- 3,000 a year are needed, by a shop that cannot pay for moulds.
- The part covers a laboratory crucible: it keeps spatter in and dust out, lets gas escape, and lifts off with one hand.
- Datum: centre of the cup's rim plane. The rim touches on a 36 mm circle; its outer edge has a 1.5 mm radius and runs into an upright wall 39 mm across, which goes 14 mm down.
- Cup and lid diameters may each be 2 percent out, and every lid must fit every cup. Heating to 1000 °C widens the cup by only 0.02 mm.
- Gas under the lid must escape below 200 Pa.
- It is lifted by a hook of 3 mm wire, or by tongs that may squeeze with 10 N from any side.
- Room: 50 mm across, 20 mm above the rim. Mass: 12 g at most.
- It leaves the furnace at 1000 °C for room air, is washed in hot hydrochloric, nitric or sulphuric acid, and must keep its own mass.

Gas has to get out, so nothing but weight holds this cap: 0.1 N over the 36 mm contact circle lifts at about 100 Pa. Fused quartz takes the heat, the air cooling and these three acids; hydrofluoric and hot phosphoric acid eat it and must be kept away.

It is flame-worked from 45 × 2 mm tube. The skirt stays at tube size; its 41 mm bore leaves 2 mm of play, against 1.6 mm for the worst pair of diameters. It reaches 6 mm down, and its rounded lip leads it on. The underside is flat over 37 mm, so the lid sits level up to 0.5 mm off centre. Shoulder radii of 4 and 2 mm share a centre and keep the wall even.

The handle is a slice of 9 × 2 mm tube, 3.5 mm wide, fused on edge before the single anneal. Its 5 mm eye takes the hook. A 10 N squeeze gives about 6 MPa, under quartz's usual 6.8 MPa; a 1.5 mm wall would exceed it. A 1 mm fillet keeps the weld free of notches.

The model, in CadQuery:

```python
"""Lid. The cap with its handle ring; origin in the middle of the underside that lies on the rim."""

import cadquery as cq

WALL = 2  # cup, floor and lid
INSIDE_R = WALL  # inside corners of cup and lid
LID_D = 45  # the skirt stays at the size of its tube
LID_H = 8
SHOULDER_R = INSIDE_R + WALL  # an even wall round the corner
LIP_R = 0.6  # fire-polished; leads the skirt over the rim
SKIRT_BORE = LID_D - 2 * WALL
SKIRT_H = LID_H - WALL
RING_D = 9
RING_WALL = 2  # 50 N from tongs across the ring takes half the strength of new quartz; 1 N of grip lifts the lid
RING_W = 3.5
RING_EDGE_R = 0.4
RING_Z = 4  # its centre above the lid
WELD_R = 1  # blends the ring into the lid all round
EYE_D = RING_D - 2 * RING_WALL  # takes a hook or a tong's tip

bore = (
    cq.Workplane("XY", origin=(0, 0, -SKIRT_H))
    .circle(SKIRT_BORE / 2)
    .extrude(SKIRT_H)
    .faces(">Z")
    .edges()
    .fillet(INSIDE_R)
)

ring = (
    cq.Workplane("YZ", origin=(-RING_W / 2, 0, WALL + RING_Z))
    .circle(RING_D / 2)
    .circle(EYE_D / 2)
    .extrude(RING_W)
    .edges("%CIRCLE")
    .fillet(RING_EDGE_R)
)

lid = (
    cq.Workplane("XY", origin=(0, 0, -SKIRT_H))
    .circle(LID_D / 2)
    .extrude(LID_H)
    .faces(">Z")
    .edges()
    .fillet(SHOULDER_R)
    .cut(bore)
    .faces("<Z")
    .edges()
    .fillet(LIP_R)
    .union(ring)
)

# the outline of the ring's foot on top of the lid
foot = cq.selectors.BoxSelector(
    (-RING_W, -RING_D / 2, WALL - 0.1),
    (RING_W, RING_D / 2, WALL + 0.1),
    boundingbox=True,
)
result = lid.edges(foot).fillet(WELD_R)
```
